- Connects twelve lithium-ion cells in a drone battery: six in parallel, then in series with the next six.
- Cells: 21.2 mm diameter, in two rows of six. Pitch along a row is 22.7 mm; the second row lies 19.66 mm across and 11.35 mm along from the first.
- The first three columns of both rows form one group, the last three the other.
- Positive caps are 9 mm across; an insulating ring with a 12 mm opening covers each can's rim.
- It joins the flat cell ends, which must not be heated much.
- The next row, 19.66 mm away, can be at another voltage.
- Current: 25 A for an hour, 70 A in short peaks.
- Sealed inside the pack, with vibration from the rotors.
- 600 pieces a year.

Copper 0.2 mm thick is chosen because it conducts well, yet a laser can weld through it without driving much heat into the cell. It is cut flat from strip by laser.

The shape is a ladder: two rails 8 mm wide along the rows, joined by six slanting rungs. The width just fits a 9 mm positive cap. The rungs even out the current between cells of a group.

All the series current crosses from the third column to the fourth through the two rails, 2 × 8 × 0.2 = 3.2 mm². That is 7.8 A/mm² in hover and 22 A/mm² at the peak. One 22.7 mm step has about 0.12 mΩ, so it makes under 0.1 W at 25 A and 0.6 W at 70 A.

Between the rails and the next row's strip of the same width, 11.7 mm stays free. The open ladder also leaves cell ends visible for checking welds.

The part in CadQuery (millimetres):

```python
"""Series bus."""

import math
import cadquery as cq

CELL_PITCH = 22.7
CELL_ROWS, CELL_COLUMNS = 4, 9
BUS_T, BUS_W = 0.2, 8  # copper, laser-welded to the cells


def cell_at(row, column):
    return ((row - (CELL_ROWS - 1) / 2) * CELL_PITCH * math.sin(math.radians(60)), (column - (CELL_COLUMNS - 1) / 2 + (row % 2 - 0.5) / 2) * CELL_PITCH)


rows = 2
columns = 6

x0, y0 = cell_at(0, 0)


def cell_loop(first, last):
    """Closed outline through the cell centres between two columns."""
    cells = [(0, first), (rows - 1, first), (rows - 1, last), (0, last)]
    points = [(x - x0, y - y0) for x, y in (cell_at(*cell) for cell in cells)]
    return cq.Workplane("XY").polyline(points).close()


plate = cell_loop(0, columns - 1).offset2D(BUS_W / 2).extrude(BUS_T)

# windows between the links
for c in range(columns - 1):
    plate = plate.cut(cell_loop(c, c + 1).offset2D(-BUS_W / 2).extrude(BUS_T))

result = plate
```
